A sensor for a classroom kit fills one 20 mm cube. The cube is split at its middle plane, y = 0; design the half that also attaches it to a model. Datum: the cube's centre.
- Model: a window facing the cube at x = +10.1, 12.0 mm square behind a 3.9 mm border, with room beyond to 6.6 mm from the middle. Pupils push the sensor in and pull it out.
- Board: 14.4 x 9.6 x 1 mm, centred at x = -0.9, underside at z = 2.5.
- Lead: a plug with a 6.6 mm grip enters along x from the other side, on the centre line; its socket's mouth is at x = -8.3.
- A push key, 10 x 7 mm, moves in the top face; its flange, 12 x 9 mm, must stay inside.
- The other half is fixed for good.
- 20,000 a year, and 4,000 more in a second colour.

The attachment must not be split with the cube: each half would then carry one finger, and any slip in the weld would change the span between them. So this half carries the whole snap, on a pad 3.5 mm thick that reaches 6 mm past the seam into a notch in the other half.

It is moulded in ABS, which suits the snap and can be welded at the seam. A flat seam would melt slowly and unevenly, as an ultrasonic weld needs a pointed ridge that melts first. So one 0.5 mm wide and 0.3 mm high runs along the middle of this half's seam faces, and the other half's stay flat. The cavity is 5 mm deep, which leaves the board 0.2 mm at its edge. Two small ribs form a 1.1 mm slot that holds the board, so it needs no screws.

That depth would leave the side wall 4.9 mm thick, and it would sink. A recess 3 mm deep on the outside brings it down to 1.9 mm. Apart from the pad, the other walls are 1.5 mm. A recess only 12.1 mm square, like the kit's windows, would leave a frame 3.8 mm wide round it at the full 4.9 mm, so this one reaches to 1.5 mm from the top, bottom and port sides. As close to the pad's side, it would leave only 0.8 mm over a pocket at the snap's root. There it stops 4 mm short, and that side, left as thick as such a frame, will still sink. The two posts behind the pegs are 4.2 mm across and would sink if they were solid. A 2 mm hole, 5 mm deep from the recess, cores each one; it leaves 1.1 mm round it, and 2.6 mm at most in the cube's corner.

Half of a 7.2 mm port clears the plug's grip. Half of a 10.6 x 7.6 mm opening guides the key and holds back its flange. Two 1.6 mm pegs line up the halves for welding.

CAD program (FreeCAD, mm):

```python
"""Sensor left."""

import math

import FreeCAD as App
import Part
from FreeCAD import Vector

GRID, BODY, WINDOW, DRAFT, LEAST_DRAFT = 20, 19.8, 12, 1, 0.6
HALF, SHOULDER, BAR = BODY / 2, GRID - BODY / 2, (BODY - WINDOW) / 2
MOUTH = WINDOW + 0.14
LEAD_IN = 0.4
FLOAT = 0.3
SNAP_IN, SNAP_OUT, BARB, BARB_LAND, SNAP_LENGTH, ROOT = 4.75, 5.95, 0.4, 0.2, 5.7, 0.3
FINGER_FROM, FINGER_WIDTH, TAB_FROM, TAB_LENGTH = 0.2, 4.2, 1, 3.4  # offset, so that snaps on neighbouring faces pass each other
FINGER_TIP, SINK, SLIT = 5.65, 2.4, 1  # a finger is rooted under the shoulder, with a slit round it, and strains 1.1 %
BARB_FOOT, BARB_RAMP = BAR - 0.06, 60  # the ramp presses on the window's inner edge: about 11 N to snap on, 27 N to pull off
BARB_OUT, CREST = SNAP_OUT + BARB, BARB_FOOT + BARB / math.tan(math.radians(BARB_RAMP))
SNAP_PAD, PAD_WALL = (2 * BARB_OUT + SLIT + 0.2, WINDOW / 2), 3.5  # a snap of a split housing stands whole on a pad of one shell
PEG = (2.4, 2)
JACK_BODY = (12, 6, 5)
PORT = 7.2
SLOT_RIB = 1.2
SENSOR_WALL, SENSOR_ROOM, SENSOR_RECESS, SENSOR_PEG, SENSOR_PEGS = 1.5, 5, 3, 1.6, [(-7, -7), (4.8, -7)]
PEG_CORE, WELD_RIDGE = (2, 5), (0.5, 0.3)  # the hole behind each peg; the ridge's width and height
SENSOR_PCB = 1
KEY = (10, 7)
X, Y, Z = Vector(1, 0, 0), Vector(0, 1, 0), Vector(0, 0, 1)


def lean(depth, angle=DRAFT):
    return depth * math.tan(math.radians(angle))


def taper(length, width, height, angle=DRAFT):
    """A drafted block that stands on z = 0 and narrows upward; a negative height hangs it below."""
    x, y, inset = length / 2, width / 2, lean(abs(height), angle)
    block = Part.makeWedge(-x, 0, -y, inset - y, inset - x, x, abs(height), y, y - inset, x - inset)
    return block.rotated(Vector(), X, 90 if height > 0 else -90)


def post(d, height, angle=LEAST_DRAFT):
    """A drafted round post or hole, d across at z = 0."""
    pin = Part.makeCone(d / 2, d / 2 - lean(abs(height), angle), abs(height))
    return pin if height > 0 else pin.rotated(Vector(), X, 180)


def weld_ridge(length):
    """A pointed ridge along x, on z = 0; it melts first in an ultrasonic weld."""
    width, height = WELD_RIDGE
    x = -length / 2
    corners = [Vector(x, -width / 2, 0), Vector(x, width / 2, 0), Vector(x, 0, height)]
    return Part.Face(Part.makePolygon(corners + corners[:1])).extrude(X * length)


def snap_side():
    """One side of a snap, at +x: a barbed finger that thickens to a filleted root under the shoulder at z = 0, and a guide tab."""
    inner, foot = lambda z: (SNAP_IN + lean(z, LEAST_DRAFT), z), BARB_OUT + SLIT / 2

    outline = [(BARB_OUT, SLIT / 2 - SINK), (BARB_OUT, 0), (SNAP_OUT, LEAD_IN), (SNAP_OUT, BARB_FOOT),
               (BARB_OUT, CREST), (BARB_OUT, CREST + BARB_LAND), (FINGER_TIP, SNAP_LENGTH), inner(SNAP_LENGTH),
               inner(-SINK), (foot, -SINK)]
    points = [Vector(x, FINGER_FROM, z) for x, z in outline]
    reach = SLIT / 2 * math.sqrt(0.5)
    fillet = Part.Arc(points[-1], Vector(foot - reach, FINGER_FROM, SLIT / 2 - SINK - reach), points[0]).toShape()
    finger = Part.Face(Part.Wire(Part.makePolygon(points).Edges + [fillet])).extrude(Y * FINGER_WIDTH)
    block = taper(GRID, FINGER_WIDTH, HALF, LEAST_DRAFT)
    finger = finger.common(block.translated(Vector(0, FINGER_FROM + FINGER_WIDTH / 2, -SINK)))

    outline = [inner(-ROOT), (SNAP_OUT, -ROOT), (SNAP_OUT, TAB_LENGTH), inner(TAB_LENGTH), inner(-ROOT)]
    tab = Part.Face(Part.makePolygon([Vector(x, 0, z) for x, z in outline])).extrude(Y * -HALF)
    block = taper(GRID, SNAP_OUT - TAB_FROM + 2 * lean(ROOT, LEAST_DRAFT), HALF, LEAST_DRAFT)
    tab = tab.common(block.translated(Vector(0, -(TAB_FROM + SNAP_OUT) / 2, -ROOT)))
    top = [e for e in tab.Edges if e.CenterOfMass.z > TAB_LENGTH - 0.01]
    tab = tab.makeChamfer(LEAD_IN, [max(top, key=lambda e: e.CenterOfMass.x), min(top, key=lambda e: e.CenterOfMass.y)])
    return finger.fuse(tab)


def snap():
    """A snap that points up from z = 0, its fingers at +x and -x."""
    side = snap_side()
    return side.fuse(side.rotated(Vector(), Z, 180))


def snap_relief():
    """The pockets in which a snap's fingers are rooted, below z = 0."""
    pocket = taper(BARB_OUT - SNAP_IN + 2 * SLIT, MOUTH / 2 + TAB_FROM, -SINK, LEAST_DRAFT)
    pocket = pocket.translated(Vector((SNAP_IN + BARB_OUT) / 2, (MOUTH / 2 - TAB_FROM) / 2, 0))
    return pocket.fuse(pocket.rotated(Vector(), Z, 180))


def seat(shape, origin, out, fingers=Z):
    """Puts a shape on a face of the grid: z points out of it, and x to a finger of the snap on it."""
    turn = App.Rotation(fingers, out.cross(fingers), out, "ZXY")
    return shape.transformed(App.Placement(origin, turn).toMatrix())


def make_sensor_left():
    """Half a cube beyond y = 0, with half of the jack's port and of the key's opening; it carries the snap and the weld's ridges."""
    inside = BODY - 2 * SENSOR_WALL
    length = SHOULDER - PAD_WALL + inside / 2
    middle = (length - inside) / 2
    reach = HALF - lean(HALF, LEAST_DRAFT) - SENSOR_WALL  # of the recess, to all sides but the pad's

    shell = seat(taper(GRID, BODY, HALF, LEAST_DRAFT), X * ((SHOULDER - HALF) / 2), Y, X)
    shell = shell.cut(seat(taper(length, inside, SENSOR_ROOM, LEAST_DRAFT), X * middle, Y, X))
    # at the pad it spares the snap's root
    recess = taper(MOUTH / 2 + reach, 2 * reach, -SENSOR_RECESS)
    shell = shell.cut(seat(recess, Vector((MOUTH / 2 - reach) / 2, HALF, 0), Y, X))

    # the board's slot
    slot = JACK_BODY[2] / 2 + SENSOR_PCB / 2
    pitch = SENSOR_PCB + SLOT_RIB + 0.1
    for z in (slot - pitch / 2, slot + pitch / 2):
        shell = shell.fuse(seat(taper(length, SLOT_RIB, SLOT_RIB), Vector(middle, SENSOR_ROOM, z), -Y, X))

    for x, z in SENSOR_PEGS:
        shell = shell.fuse(seat(post(2 * SENSOR_PEG + 1, SENSOR_ROOM), Vector(x, SENSOR_ROOM, z), -Y, X))
        shell = shell.fuse(seat(post(SENSOR_PEG, PEG[1]), Vector(x, 0, z), -Y, X))
        # core the post from the recess
        shell = shell.cut(seat(post(PEG_CORE[0], -PEG_CORE[1]), Vector(x, HALF - SENSOR_RECESS, z), Y, X))
    shell = shell.removeSplitter()

    # the port and the key's opening interrupt these ridges
    seam = HALF - SENSOR_WALL / 2
    shell = shell.multiFuse([
        seat(weld_ridge(2 * seam), Z * seam, -Y, X),
        seat(weld_ridge(2 * seam), Z * -seam, -Y, X),
        seat(weld_ridge(inside), X * -seam, -Y, Z),
    ])

    depth = 2 * SENSOR_WALL + 0.4
    shell = shell.cut(Part.makeCylinder(PORT / 2, depth, Vector(-HALF - depth / 2, 0, 0), X))
    key_x, key_y = KEY[0] + 2 * FLOAT, KEY[1] + 2 * FLOAT
    shell = shell.cut(Part.makeBox(key_x, key_y, depth, Vector(-key_x / 2, -key_y / 2, HALF - depth / 2)))

    pad = taper(PAD_WALL, inside + 0.4, SNAP_PAD[1], LEAST_DRAFT)
    shell = shell.fuse(seat(pad, X * (SHOULDER - PAD_WALL / 2), -Y, X)).removeSplitter()

    shell = shell.cut(seat(snap_relief(), X * SHOULDER, X))
    return shell.fuse(seat(snap(), X * SHOULDER, X)).removeSplitter()


result = make_sensor_left()
Part.show(result)
```
